A folded boom is tied for launch with a 0.4 mm polyethylene line under 25 N. Each end of the line is made fast on a small circuit board, beside a heater that later melts it. I need the anchor for one end.

Heights are from the board's top face. The heater is a bridge with its hot wire in the roof, 1.4 mm up; the line runs through underneath, about 10 mm from the anchor. The line must press up against the wire, so the anchor has to hold it higher than the roof, wherever the knot settles.

The anchor stands where an M2 x 12 pan-head screw already holds the board down. Under the board that screw passes 1.6 mm of board and a 2 mm spacer, and it needs at least 4 mm of thread below them. The fitter works with tweezers. Eight a year.

The board's own screw can hold the anchor, so this becomes a grooved sleeve under its head, turned from 6061-T6 bar. It is 5.5 mm across with a 2.2 mm bore. At 4 mm high it leaves the screw 12 - 4 - 1.6 - 2 = 4.4 mm of thread.

The groove sits at mid-height, 1.1 mm wide, from 1.45 to 2.55 mm above the board. A 0.4 mm line in it has its centre at 1.65 to 2.35 mm. Even at the bottom of the groove it is above the 1.4 mm roof, so the tension always lifts it on the wire.

The groove is 0.75 mm deep, more than the line's thickness, and leaves 0.9 mm of wall round the bore. Because the groove is central, the post can't be fitted upside down.

The line slopes down to the wire, so under 25 N it bears on the groove's lower rim, and a sharp rim can chafe it through during launch. Both rims are therefore rounded to 0.2 mm, as either can be the lower one, and must be left free of burrs. That leaves 0.55 mm of flat flank under the 0.4 mm line, so its height doesn't change.

CAD program (build123d, mm):

```python
"""Line post. Stands under a screw of the cutter board, either way up. An end of the boom's launch line is knotted in its groove, which lifts the line against a heater's wire."""

from build123d import *

LINE_POST_D, LINE_POST_BORE, LINE_POST_H = 5.5, 2.2, 4
LINE_GROOVE_D, LINE_GROOVE_W = 4, 1.1  # at half the post's height, just above the roof of a heater's tunnel
LINE_RIM_R = 0.2  # the loaded line bears on the groove's lower rim; no burrs
ON = (Align.CENTER, Align.CENTER, Align.MIN)

with BuildPart() as part:
    Cylinder(LINE_POST_D / 2, LINE_POST_H, align=ON)
    with BuildSketch(Plane.XY.offset(LINE_POST_H / 2)):
        Circle(LINE_POST_D / 2)
        Circle(LINE_GROOVE_D / 2, mode=Mode.SUBTRACT)
    extrude(amount=LINE_GROOVE_W / 2, both=True, mode=Mode.SUBTRACT)
    fillet([e for e in part.edges().filter_by(GeomType.CIRCLE) if abs(e.radius - LINE_POST_D / 2) < 0.01 and abs(e.center().Z - LINE_POST_H / 2) < LINE_GROOVE_W], LINE_RIM_R)
    Hole(LINE_POST_BORE / 2)

result = part.part
```
